We need the face half of a toy robot's head, which turns 30 degrees each way. Two lamps inside light the eyes.

Datum: the neck's axis at the top of the torso's collar. The collar is 2.6 mm thick with a 22.3 mm bore, widened to 24.5 in its top 1.6 mm for a 22 x 1.5 O-ring. The lamps' leads pass through the neck.

The back half, behind an upright seam through the axis, has holes 10 mm each side, 14 up, with recesses 4.6 across and 1.2 deep, for 2.6 x 8 tapping screws whose heads seat 3 behind the seam. Ear caps with 7 mm stems sit in the seam 27 up, on flats 24 out. A 3 mm peg enters the crown.

The clear visor, 1.45 mm thick, should stand 0.9 proud. It has four tabs, 5.5 x 1.2 mm, 13 out, at 21 and 43.2 up. Leave a mouth opening. The head must survive a 67 N pull. 50,000 a year.

The face is a hollow ABS moulding, 1.6 mm thick, pulled forward from the seam.

Half the neck is moulded on. Its 22 mm journal runs in the 22.3 mm bore, and a 27 mm flange below the collar traps the head. The flange's faces lean 4 degrees, or they would drag in the mould. The neck is hollow, 18.8 mm inside, for the leads.

The visor's bed is sunk 0.6 mm, which, with 0.05 for cement, leaves 0.9 of its 1.45 mm proud. Inside the bed the wall is cut away for the light, with notches for the four tabs. The two upper notches sit 9 mm out: at 13 mm their outer corners would cut through the face about 1 mm beyond the bed, where the visor doesn't cover them. The visor's designer is asked to move its upper tabs in from 13 to 9 mm each side to match, before the moulds are made, or the visor won't seat; the lower tabs stay at 13 mm. The edges of bed and opening fan out from a point at the head's back, so they meet the curved face nearly square. The mouth is a 9 x 5 mm opening.

Two slim bosses take screws from behind. Their 4.4 mm spigots enter the back half's recesses and line up the seam. Half holes in the seam hold the ears' stems and the crown's peg.

The model, in build123d:

```python
"""Head front. z is the height above the robot's floor: the datum, the top of the torso's collar, lies at z = 272. The seam is y = 0 and the face looks toward -y."""

import math
from functools import cache
from itertools import accumulate
from build123d import *

WALL = 1.6
DRAFT = 1.5  # of the skins
RIB_DRAFT = 0.75  # of bosses, ribs and end walls
PIN_DRAFT = 0.6  # of pilot holes
RING_DRAFT = 4  # of ring faces that the parting halves
REACH = 45  # further than any skin stands from its parting
SLIP = 0.2
CEMENT = 0.05
LEAD_IN = 0.3
FRONT, BACK = -1, 1
LEFT, RIGHT = 1, -1
PILOT_D, PILOT_DEPTH, CLEAR_D = 2.1, 22, 2.9
BOSS_D, WELL_D, WELL_BOSS_D = 5.4, 5.6, 8.2
SPIGOT_D, SPIGOT_H = 4.4, 1.2
SEAT, CLAMP_SEAT = 3, 3.8  # from the parting to the head of a screw; the second isn't used here
HEAD_ROWS = [(278, -17, 17, 21, 16, 0.62, 0.56), (290, -24, 24, 25, 23, 0.66, 0.56), (303, -27, 27, 25, 25, 0.72, 0.56), (324, -27, 27, 26, 26, 0.7, 0.56)]
HEAD_ENDS = (2, "flat"), (19, "dome")
HEAD_SCREWS = [(10, 286), (-10, 286)]
NECK_D, NECK_Z, JOURNAL_D = 31, 272.3, 22
NECK_FLANGE_D, NECK_FLANGE_Z = 27, 267.6
VISOR = [(0, 316.5), (16.5, 317, 30), (27.5, 311.5, 9), (28.5, 294.5, 9), (13.5, 291.5, 14), (5.5, 292.8, 12), (0, 294.7, 8)]
VISOR_OPENING = [(0, 314), (14, 314, 4), (22, 309, 4), (22, 298, 4), (13, 294.5, 3), (7, 295.2, 3), (0, 297, 4)]
VISOR_SUNK = 0.6
VISOR_TABS, VISOR_TAB = [(way * x, z) for x, z in ((9, 315.2), (13, 293)) for way in (LEFT, RIGHT)], (5.5, 1.2, 3.5)  # wide, thick, long; the upper ones stand further in, so that their notches stay inside the visor's bed
VISOR_Y, VISOR_APEX = -20, Vector(0, 20, 304)  # the outlines lie on this plane; the edges point to the apex
MOUTH_Z, MOUTH_W, MOUTH_H = 285.5, 9, 5
EAR_X = 24
EAR_Z = 299
EAR_D = 23
EAR_STEM_D = 7
POD_TOP = 330
PEG_D = 3
UPRIGHT = Plane(origin=(0, 0, 0), x_dir=(0, 0, 1), z_dir=(0, 1, 0))  # rows run up z, lie across x and are pulled along y
ON_BASE = (Align.CENTER, Align.CENTER, Align.MIN)


def slope(degrees):
    return math.tan(math.radians(degrees))


def between(rows, x):
    """The row at x, on smooth curves through the given rows."""
    k = max(0, min(len(rows) - 2, sum(r[0] <= x for r in rows) - 1))
    before, a, b, after = rows[max(k - 1, 0)], rows[k], rows[k + 1], rows[min(k + 2, len(rows) - 1)]
    h = b[0] - a[0]
    t = (x - a[0]) / h
    return [(1 + 2 * t) * (1 - t) ** 2 * p + t * t * (3 - 2 * t) * q + t * (1 - t) * h * ((1 - t) * (q - o) / (b[0] - before[0]) - t * (r - p) / (after[0] - a[0])) for o, p, q, r in zip(before, a, b, after)]


def stations(rows, wall, ends, count):
    """Rows at even steps along the outline, closed at the ends and moved in by the wall."""
    first, last = (r[0] + way * (wall if end else -bool(wall)) for r, way, end in zip((rows[0], rows[-1]), (1, -1), ends))
    fine = []
    for k in range(301):
        x = first + (last - first) * (1 - math.cos(k * math.pi / 300)) / 2
        row, on = between(rows, x), between(rows, x + 0.01)
        y0, y1, high = (row[i] + way * wall * math.hypot(1, (on[i] - row[i]) * 100) for i, way in ((1, 1), (2, -1), (3, -1)))
        y, wide = (y0 + y1) / 2, (y1 - y0) / 2
        for end, inside in zip(ends, (x - first, last - x)):
            if end and inside < (depth := end[0] - wall):
                f = math.sqrt(1 - (1 - inside / depth) ** 2 * (0.98 if end[1] == "dome" else 0.9))
                wide, high = (wide * f, high * f) if end[1] == "dome" else (wide - depth * (1 - f), high - depth * (1 - f))
        fine.append((x, y, wide, high, row[4]))
    run = [0, *accumulate(math.hypot(b[0] - a[0], max(abs(b[2] - a[2]), abs(b[3] - a[3]))) for a, b in zip(fine, fine[1:]))]
    return [between([(s, *r) for s, r in zip(run, fine)], run[-1] * k / (count - 1))[1:] for k in range(count)]


def half(rows, ends, side, wall=0.0, at=UPRIGHT, count=18, lean=RIB_DRAFT):
    """A smooth, drafted half body through rows, on one side of the parting. An end is (depth, "dome"), (edge radius, "flat") or None: open.
    With wall: the room inside it, which runs a little past the parting and any open end. lean: the draft of its last end."""
    rows = stations([(*r[:3], r[4 if side == BACK else 3], r[-1 if side == BACK else 5]) for r in rows], wall, ends, count)
    sections = []
    for k, (x, y, wide, high, full) in enumerate(rows):
        a, b, part = rows[max(k - 1, 0)], rows[min(k + 1, count - 1)], (x - rows[0][0]) / (rows[-1][0] - rows[0][0])
        steep = min(math.hypot(1, (abs(b[1] - a[1]) + abs(b[2] - a[2])) / (b[0] - a[0])), 3)
        top, tilt = wide - slope(DRAFT) * steep * high, slope(RIB_DRAFT) * (1 - part) - slope(lean) * part
        quarter = [(wide, -0.5 * bool(wall)), (wide + (top - wide) * full, high * full), (top * full * 0.98, high)]
        poles = [at.from_local_coords((x + tilt * h, y + w, side * h)) for w, h in quarter + [(-w, h) for w, h in quarter[::-1]]]
        sections.append(Wire([Edge.make_bspline(poles, [0, 0, 0, 0, 1, 1, 2, 2, 2, 2], 3), Edge.make_line(poles[-1], poles[0])]))
    return Solid.make_loft(sections)


def turned(profile, side):
    """Half a body of revolution about z, on one side of the parting, from the corners (radius, z, rounding) of its section."""
    return Solid.revolve(Plane.XZ * outline(profile), 180, Axis((0, 0, 0), (0, 0, side)))


def lens(r0, r1, z, way):
    """Two corners of a ring face that leans back from z at r0, so that it leaves the mould; way: where it looks along z."""
    return [(r0, z), (r1, z - way * abs(r1 - r0) * slope(RING_DRAFT))]


def outline(corners):
    """A face from its corners (x, y) or (x, y, radius); a radius gives way where the sides are too short for it."""
    if sum(a[0] * b[1] - a[1] * b[0] for a, b in zip(corners, [*corners[1:], corners[0]])) < 0:
        corners = corners[::-1]
    points, turns = [Vector(*c[:2]) for c in corners], []
    for k, (corner, at) in enumerate(zip(corners, points)):
        back, on = points[k - 1] - at, points[(k + 1) % len(points)] - at
        angle = math.radians(back.get_angle(on)) / 2
        if len(corner) == 3 and angle < 1.565:
            run = min(corner[2] / math.tan(angle), *(side.length * (0.49 if len(corners[(k + way) % len(points)]) == 3 else 0.9) for side, way in ((back, -1), (on, 1))))
            back, on = back.normalized(), on.normalized()
            turns.append((at + back * run, at + (back + on).normalized() * run * (1 - math.sin(angle)) / math.cos(angle), at + on * run))
        elif angle < 1.5707:
            turns.append((at,))
    edges = [edge for before, turn in zip([turns[-1], *turns], turns) for edge in (Edge.make_line(before[-1], turn[0]), *([Edge.make_three_point_arc(*turn)] if turn[1:] else []))]
    return Face(Wire(edges))


def symmetric(corners):
    """The corners of a whole outline from those of its +x half."""
    return [*corners, *((-c[0], *c[1:]) for c in reversed(corners) if c[0])]


def inset(corners, by):
    with BuildSketch() as sketch:
        add(outline(corners))
        offset(amount=-by, kind=Kind.INTERSECTION)
    return sketch.face()


def rib(x0, x1, y0, y1, z0, z1, draft=RIB_DRAFT):
    """A block that has these sizes at y0 and grows by its draft toward y1."""
    way, grow, wide, tall = math.copysign(1, y1 - y0), abs(y1 - y0) * slope(draft), abs(x1 - x0), abs(z1 - z0)
    base = Plane(origin=(min(x0, x1), y0, min(z0, z1) if way > 0 else max(z0, z1)), x_dir=(1, 0, 0), z_dir=(0, 0, way))
    return Solid.make_wedge(wide, abs(y1 - y0), tall, -grow, -grow, wide + grow, tall + grow, base)


def rod(start, end, d, draft=0.0):
    """A round body that has the diameter d at start and grows by its draft toward end."""
    way = Vector(end) - Vector(start)
    base = Plane(origin=start, z_dir=way)
    return Solid.make_cone(d / 2, d / 2 + way.length * slope(draft), way.length, base) if draft else Solid.make_cylinder(d / 2, way.length, base)


def funnel(mouth, way, d, lead=LEAD_IN):
    """The lead-in of a hole of diameter d that runs from its mouth along way."""
    return Solid.make_cone(d / 2 + lead, d / 2 - SLIP, lead + SLIP, Plane(origin=mouth, z_dir=way))


def depth_of(skin, x, z):
    """How far a skin stands from the parting at x, z."""
    return max(abs(point.Y) for point, _ in skin.find_intersection_points(Axis((x, 0, z), (0, 1, 0))))


def bosses(side, places, gap=0.0):
    """Screw bosses of a half shell: slim in front, wide enough for the head's well behind. gap: what the two clamp between them."""
    return [rod((x, side * (gap / 2 or -1), z), (x, side * REACH, z), BOSS_D if side == FRONT else WELL_BOSS_D, RIB_DRAFT) for x, z in places]


def spigots(places):
    """The front bosses reach into the rear ones and locate the halves."""
    return [facing((x, -1, z), (0, 1, 0)) * pin(SPIGOT_D, SPIGOT_H + 1, LEAD_IN) for x, z in places]


def screw_holes(side, places, skin, gap=0.0):
    """In front the pilot holes, cored to near the skin; behind the wells, the clearance holes and the spigots' seats."""
    if side == FRONT:
        return [rod((x, 0 if gap else SPIGOT_H, z), (x, -min(depth_of(skin, x, z) - 2 * WALL, PILOT_DEPTH), z), PILOT_D, -PIN_DRAFT) for x, z in places]
    seat = CLAMP_SEAT if gap else SEAT
    seats = [] if gap else [hole for x, z in places for hole in (rod((x, -1, z), (x, SPIGOT_H, z), SPIGOT_D + SLIP), funnel((x, 0, z), (0, 1, 0), SPIGOT_D + SLIP))]
    return [hole for x, z in places for hole in (rod((x, seat, z), (x, REACH, z), WELL_D, RIB_DRAFT), rod((x, -1, z), (x, seat, z), CLEAR_D))] + seats


@cache
def skull(side, wall=0.0):
    return half(HEAD_ROWS, HEAD_ENDS, side, wall)


@cache
def head_skin(side, wall=0.0):
    """The skull with its flats for the ears, and the neck. With wall: the room inside them."""
    neck, journal, flange, chin = NECK_D / 2 - wall, JOURNAL_D / 2 - wall, NECK_FLANGE_D / 2, HEAD_ROWS[0][0]
    foot = [(0, NECK_FLANGE_Z - 1), (journal, NECK_FLANGE_Z - 1)] if wall else [(0, NECK_FLANGE_Z), *lens(journal - WALL, flange, NECK_FLANGE_Z, -1), *lens(journal, flange, NECK_FLANGE_Z + WALL, 1)[::-1]]
    with BuildPart() as skin:
        add(skull(side, wall))
        add([rib(way * (EAR_X - wall), way * REACH, -side, side * REACH, EAR_Z - EAR_D, EAR_Z + EAR_D) for way in (LEFT, RIGHT)], mode=Mode.SUBTRACT)
        add(turned([*foot, *lens(journal, neck, NECK_Z + wall, -1), (neck, chin + 4), (0, chin + 4)], side))
    return skin.part


def head_half(side):
    """The hollow half with its bosses, and the seam's holes for the ears' stems and the crown's peg."""
    with BuildPart() as room:
        add(head_skin(side, WALL))
        add(bosses(side, HEAD_SCREWS), mode=Mode.SUBTRACT)
    with BuildPart() as shell:
        add(head_skin(side))
        add(room, mode=Mode.SUBTRACT)
        add(head_seam_holes(), mode=Mode.SUBTRACT)
    return shell.part


def head_seam_holes():
    return [*(rod((way * (EAR_X - 4), 0, EAR_Z), (way * (EAR_X + 4), 0, EAR_Z), EAR_STEM_D + SLIP) for way in (LEFT, RIGHT)), rod((0, 0, POD_TOP - 12), (0, 0, POD_TOP), PEG_D + 2 * CEMENT)]


def goggles(corners, grow=0.0):
    """A cone through an outline on the face, so that the edges it cuts stand square to the skin."""
    face = Plane.XZ.offset(-VISOR_Y) * inset(symmetric(corners), -grow)
    return Solid.make_loft([scale(face, by, about=VISOR_APEX, mode=Mode.PRIVATE).wire() for by in (0.65, 1.3)], ruled=True)


def visor_layer(outer, inner, grow):
    """What lies between two offsets of the face, inside the visor's outline."""
    with BuildPart() as layer:
        add(skull(FRONT, outer))
        add(goggles(VISOR, grow), mode=Mode.INTERSECT)
        add(skull(FRONT, inner), mode=Mode.SUBTRACT)
    return layer.part


def visor_tabs(grow=0.0):
    """The four tabs that show through the visor. With grow: their notches in the rim of its opening."""
    wide, thick, long = VISOR_TAB
    return [rib(x - wide / 2 - grow, x + wide / 2 + grow, long + 10 * grow - depth_of(skull(FRONT), x, z), -REACH, z - thick / 2 - grow * (1 + 5 * (z > EAR_Z)), z + thick / 2 + grow * (1 + 5 * (z < EAR_Z)))
            for x, z in VISOR_TABS]


def pin(d, length, lead):
    with BuildPart() as part:
        Cylinder(d / 2, length, align=ON_BASE)
        chamfer(part.edges().filter_by(GeomType.CIRCLE), lead)
    return part.part


def facing(at, way):
    return Plane(origin=at, x_dir=(0, 1, 0) if way[0] else (1, 0, 0), z_dir=way).location


with BuildPart() as head:
    add(head_half(FRONT))
    add(spigots(HEAD_SCREWS))
    add(visor_layer(-2, VISOR_SUNK, SLIP), mode=Mode.SUBTRACT)  # the visor's bed
    add([goggles(VISOR_OPENING), *visor_tabs(SLIP)], mode=Mode.SUBTRACT)
    with BuildSketch(Plane.XZ.offset(18)):
        with Locations((0, MOUTH_Z)):
            RectangleRounded(MOUTH_W, MOUTH_H, 0.6)
    extrude(amount=10, taper=-RIB_DRAFT, mode=Mode.SUBTRACT)
    add(screw_holes(FRONT, HEAD_SCREWS, skull(FRONT)), mode=Mode.SUBTRACT)

result = head.part
```
